Four hollow arms of a small quadcopter need their roots tied together from below. The roots lie on the diagonals, 16 mm wide, with M2 threads at 36.5 and 43.5 mm from the centre. Each arm carries 2.8 N of thrust at 108 mm and is also held by a plate 27 mm higher. A battery, 34 mm wide, hangs 3 mm above this piece, from Y = -31 to +35 mm; it needs air, and its 12 mm strap runs through that gap. Four M3 screw heads above, in a 30.5 mm square, must be reached with a key from below once the battery is out. The battery's stop, 2.5 mm thick with a 19 mm tab, enters at Y = 36.25 mm. A foam pad is glued underneath. Five a year, for dry rooms.

An arm's thrust tries to tip its root: 2.8 x (108 - 40) / 27 = 7 N in the plane of this plate. That is little, so 1.5 mm ABS sheet is enough. A router cuts it without tooling, and a file then squares the corners of the stop's slot. A laser would melt the edges and give off hydrogen cyanide.

The outline is a cross, 17 mm wide along each arm and 65 mm long from the centre, which covers both screws. Hollow sides of 42 mm radius join the legs. A 46 mm square window lets air to the battery and a key to the M3 screws. It leaves a ring 6.4 mm wide at its narrowest, which keeps the four legs in one piece.

At the rear a tongue, 24 mm wide, reaches 40.5 mm from the centre. Its slot takes the stop's tab with 0.2 mm of play, so the wall behind the battery is held at its foot.

The part in build123d (millimetres):

```python
"""Lower deck."""

import math
from build123d import *

DOWEL_AT, SCREW_AT = 36.5, 43.5
M2_CLEAR = 2.4
DECK_T, BELLY_T = 2.5, 1.5  # thickness of the battery's stop and of this deck
DECK_NOSE = 24
PAD_REACH = 65
PAD_W = 17
PAD_WAIST_R = 42
BELLY_WINDOW, BELLY_CORNER = 46, 8  # through lower deck and pad: it cools the battery and lets a key reach the M3 screws above
BATTERY_SIZE, BATTERY_Y = (34, 66, 21), 2
BATTERY_TAIL = BATTERY_Y + BATTERY_SIZE[1] / 2
STOP_TAB = 19
STOP_PLAY = 0.2
STOP_MARGIN = 3
STOP_Y = BATTERY_TAIL + DECK_T / 2
STOP_REACH = STOP_Y + DECK_T / 2 + STOP_MARGIN


def outline(corners):
    """A polygon. A corner is (x, y) or (x, y, radius)."""
    face = Face(Wire.make_polygon([c[:2] for c in corners]))
    for x, y, radius in (c for c in corners if len(c) > 2):
        face = face.fillet_2d(radius, [face.vertices().sort_by_distance((x, y, 0))[0]])
    return face if face.normal_at().Z > 0 else -face


def corners_between(sketch, low, high):
    return [v for v in sketch.vertices() if low < math.hypot(v.X, v.Y) < high]


def stop_tongue():
    """What the deck adds at the rear, to carry the battery's stop."""
    half = DECK_NOSE / 2
    return outline([(half, BELLY_WINDOW / 2 + 1), (half, STOP_REACH, 2), (-half, STOP_REACH, 2), (-half, BELLY_WINDOW / 2 + 1)])


def belly_outline():
    """The cross with hollow sides that the lower deck and the pad share."""
    with BuildSketch(mode=Mode.PRIVATE) as cross:
        for heading in (45, 135):
            RectangleRounded(2 * PAD_REACH, PAD_W, 5, rotation=heading)
        fillet(corners_between(cross, 0, PAD_W), PAD_WAIST_R)
        RectangleRounded(BELLY_WINDOW, BELLY_WINDOW, BELLY_CORNER, mode=Mode.SUBTRACT)
    return cross.sketch


cross = belly_outline()
with BuildPart() as deck:
    with BuildSketch():
        add(cross)
        add(stop_tongue())
        for at in (DOWEL_AT, SCREW_AT):
            with PolarLocations(at, 4, 45):
                Circle(M2_CLEAR / 2, mode=Mode.SUBTRACT)
        with Locations((0, STOP_Y)):
            Rectangle(STOP_TAB + STOP_PLAY, DECK_T + STOP_PLAY, mode=Mode.SUBTRACT)
    extrude(amount=BELLY_T)

result = deck.part
```
